- Keeps the crossed rollers of a vertical focus guide from creeping out at the top of a moving rail.
- Datum: the rail's upper end, z up.
- The rail lies in a step of the slide, 11 wide and 10 deep. The step runs on for 36.5 above the rail, open to the side and rear, closed in front. Once the stop is in, the stage carrier is screwed against the slide's rear face and rests on its top, over the step as well: the stop must not stand out at either.
- The wall at the step's bottom, 10 mm in from the side, has an M3 thread at z 9, in the middle of the 11.
- The rollers reach 2 mm into the rail, measured from the slide's side face. The fixed rail passes 1.6 mm outside that face.
- The roller cage is fed in from above along this step, with the slide already in place, so the stop is fitted afterwards.
- Load: only the push of a cage with eight rollers that has crept.
- One is needed on the left and one on the right: 1,200 a year.

The rollers must be blocked where the rail's vee ends, but only after the cage has gone in by the same way. A separate block in the empty step above the rail does that.

It is a piece of 12 x 10 mm flat bar, milled to 11 mm wide, sawn 36 mm long and drilled in a jig. The width is held to -0.2/-0.4 mm: the countersunk screw centres the stop on its thread, so at least 0.1 mm stays free in front and behind for the scatter of the two holes. A stop that stood out would keep the stage carrier off the slide's rear face. 6061 is hard enough, since nothing but a creeping cage ever pushes on it.

At 10 mm deep, its side lies flush with the slide. So its lower end covers the full 2 mm by which the rollers reach in, and the 1.6 mm gap to the fixed rail stays free. The M3 screw is countersunk for the same reason.

One screw is enough: a creeping cage pushes in line with it and does not turn the block. While the screw is tightened, the block is held parallel to the step's front wall; a straightedge across the slide's rear face shows whether it stands out.

The hole is in the middle of the 11 mm width, so the same piece, turned round, fits left and right.

The part in CadQuery (millimetres):

```python
"""Cage stop."""

import cadquery as cq

CLEAR = {2: 2.4, 2.5: 2.9, 3: 3.4, 4: 4.5, 5: 5.5, 6: 6.6, 8: 9}
RAIL_T = 11
RAIL_W = 10
CAGE_STOP_L = 36
CAGE_STOP_SCREW = 9


def countersunk(wp, m):
    """Seats for ISO 10642 heads."""
    return wp.cskHole(CLEAR[m], 2.24 * m, 90)


part = cq.Workplane("XY").box(RAIL_T, RAIL_W, CAGE_STOP_L, centered=(True, False, False))
part = countersunk(part.faces("<Y").workplane(origin=(0, 0, CAGE_STOP_SCREW)), 3)

result = part
```
